Each guide roller of a blade robot turns on a fixed axle that is held at one end only. The axle stands on a flat aluminium seat with an M16 thread, 25 mm deep. Measured from the seat, the roller's two sealed bearings (20 x 32 x 7 mm, inner ring 23.8 mm outside) lie at 6 to 13 mm and at 188 to 195 mm. The outer rings turn with the roller. A cap with a 23 mm boss closes the free end on an M6 screw, and must leave the roller a little end play. The blade presses with 0.5 kN at the roller's middle. Rain reaches it; 120 are made a year.

Half a kilonewton, 101 mm from the seat, bends the axle's root with 50 N m. The 20 mm journal starts 6 mm further out and sees 60 MPa, but the 13 mm relief behind the thread would see 234 MPa if the collar gave no support. That is close to the yield of 6061 aluminium, so I use quenched and tempered 42CrMo4, nickel plated against rain.

Hexagon bar, 24 mm across flats, gives the spanner its grip without milling: the 6 mm collar simply keeps the bar's flats. Its last millimetre is turned to 23.5 mm, so that it touches only the bearing's inner ring.

The load stands still on the inner rings, so they may slide on; the journal is 19.99 mm. It ends at 195.4 mm, 0.4 mm past the outer bearing. The cap therefore seats on steel and leaves the roller 0.4 mm of play. The stud is 22 mm long and cannot reach the bottom of its thread.

The part in CadQuery (millimetres):

```python
"""Roller axle."""

import math

import cadquery as cq

PITCH = {3: 0.5, 4: 0.7, 5: 0.8, 6: 1, 8: 1.25, 10: 1.5, 12: 1.75, 16: 2}
BEARING = {6000: (10, 26, 8, 15.1), 6804: (20, 32, 7, 23.8), 7005: (25, 47, 12, 32)}  # bore, outside, width, inner ring
BREAK = 0.5  # lead-in chamfers
ROLLER_L = 190
ROLLER_BEARING = 6804
AXLE_THREAD, AXLE_STUD, AXLE_COLLAR = 16, 22, 6
AXLE_FLATS, AXLE_RELIEF, AXLE_SHORT, AXLE_TAP = 24, (13, 4), 0.6, 12  # the cap seats on the axle, and leaves the roller 0.4 of end float


def tap(body, m, depth):
    """Blind tapped hole in the top face, drilled three pitches deeper than the thread."""
    body = body.faces(">Z").workplane(origin=(0, 0, 0)).hole(m, depth)
    return body.faces(">Z").workplane(origin=(0, 0, 0)).hole(m - PITCH[m], depth + 3 * PITCH[m])


def axle(length):
    """Stub axle with a stud, and a tapped end for the cap. The outer rings turn, so the inner ones slide on: g6."""
    bore, _, _, ring = BEARING[ROLLER_BEARING]
    journal, (neck, relief) = bore - 0.01, AXLE_RELIEF
    body = (
        cq.Workplane("XY")
        .polygon(6, AXLE_FLATS / math.cos(math.radians(30)))
        .extrude(AXLE_COLLAR - 1)
        .faces(">Z").workplane(origin=(0, 0, 0))
        .circle((ring - 0.3) / 2)
        .extrude(1)
        .faces(">Z").workplane(origin=(0, 0, 0))
        .circle(journal / 2)
        .extrude(length - AXLE_SHORT)
        .faces(">Z").edges().chamfer(BREAK)
        .faces("<Z").workplane(origin=(0, 0, 0))
        .circle(neck / 2)
        .extrude(relief)
        .faces("<Z").workplane(origin=(0, 0, 0))
        .circle(AXLE_THREAD / 2)
        .extrude(AXLE_STUD - relief)
        .faces("<Z").edges().chamfer(BREAK)
    )
    return tap(body, 6, AXLE_TAP)


result = axle(ROLLER_L)
```
